Please design the bracket that hangs a lever's pivot pin under the bonnet of a vacuum gate valve. Take the pin's axis as datum. The bonnet, of 304 stainless, has its inner face 10.7 mm above it, with a pocket 14.1 × 20.1 mm, 0.8 mm deep, corners 3 mm. The 20.1 mm side lies along the pin.

The pin is 5.96 mm thick. Its head adds 1.2 mm at one end, its clipped tip 2.15 mm at the other, and the case leaves 13.5 mm either way from the middle. The lever's end is round, 13 mm wide, with a bush 8.1 mm long. It swings from 3° to 73° below level.

With the valve shut and 5.5 bar on, the pin pulls down with 1,250 N (stem 1,800 less link 550) and sideways, across the pin, with 920 N (stop 1,340 less links 420). Bake-out is at 150 °C; nothing may be plated. Quantity: 400 a year.

The pin needs support on both sides of the lever, so the block is a fork, milled from 304 and brazed into the bonnet's pocket. Its outline of 14 × 20 mm leaves 0.05 mm a side for the braze. With the pin's tip it reaches 12.15 mm from the middle, inside the 13.5 mm available.

The slot is 8.3 mm wide, which gives the 8.1 mm bush 0.2 mm of end play. It is open below and on both sides for the lever's swing, and ends 7.5 mm above the pin, 1 mm clear of the lever's round end. Above it, 4 mm of solid metal joins the cheeks.

Each cheek is 5.85 mm thick. At their root, 920 N on a 7.5 mm arm and the 1,250 N pull together give about 28 MPa; the braze sees about 22 MPa. The pin hole is 6 mm, countersunk on one side as a lead-in.

The model, in OpenSCAD:

```openscad
// Pivot block. A fork under the bonnet, round the lever's pin

$fn = 96;

FLANGE_Y = 199.5;
FLANGE_T = 8;
BONNET_Y = FLANGE_Y + FLANGE_T;
REGISTER_H = 2.8;
BLOCK_W = 14;
BLOCK_T = 20;
BLOCK_R = 3;
BLOCK_SUNK = 0.8;
BLOCK_GAP = 8.3;
BLOCK_ROOT = 7.5;
LEAD_IN = 0.3;
PIVOT = [-58, 194];
PIN_D = 6;
BLOCK_TOP = BONNET_Y - REGISTER_H + BLOCK_SUNK - PIVOT[1];
eps = 0.01;

module rounded_rectangle(w, h, r) {
    offset(r = r)
        square([w - 2 * r, h - 2 * r], center = true);
}

// Pin hole along +z, with a 45 degree lead-in at z = 0
module pin_hole() {
    translate([0, 0, -eps])
        cylinder(d = PIN_D, h = BLOCK_T + 2 * eps);
    translate([0, 0, -eps])
        cylinder(r1 = PIN_D / 2 + LEAD_IN + eps, r2 = PIN_D / 2, h = LEAD_IN + eps);
}

module block() {
    difference() {
        translate([0, 0, -BLOCK_W / 2])
            linear_extrude(height = BLOCK_W / 2 + BLOCK_TOP)
                rounded_rectangle(BLOCK_W, BLOCK_T, BLOCK_R);
        cube([BLOCK_W + 2 * eps, BLOCK_GAP, 2 * BLOCK_ROOT], center = true);
        translate([0, -BLOCK_T / 2, 0])
            rotate([-90, 0, 0])
                pin_hole();
    }
}

block();
```
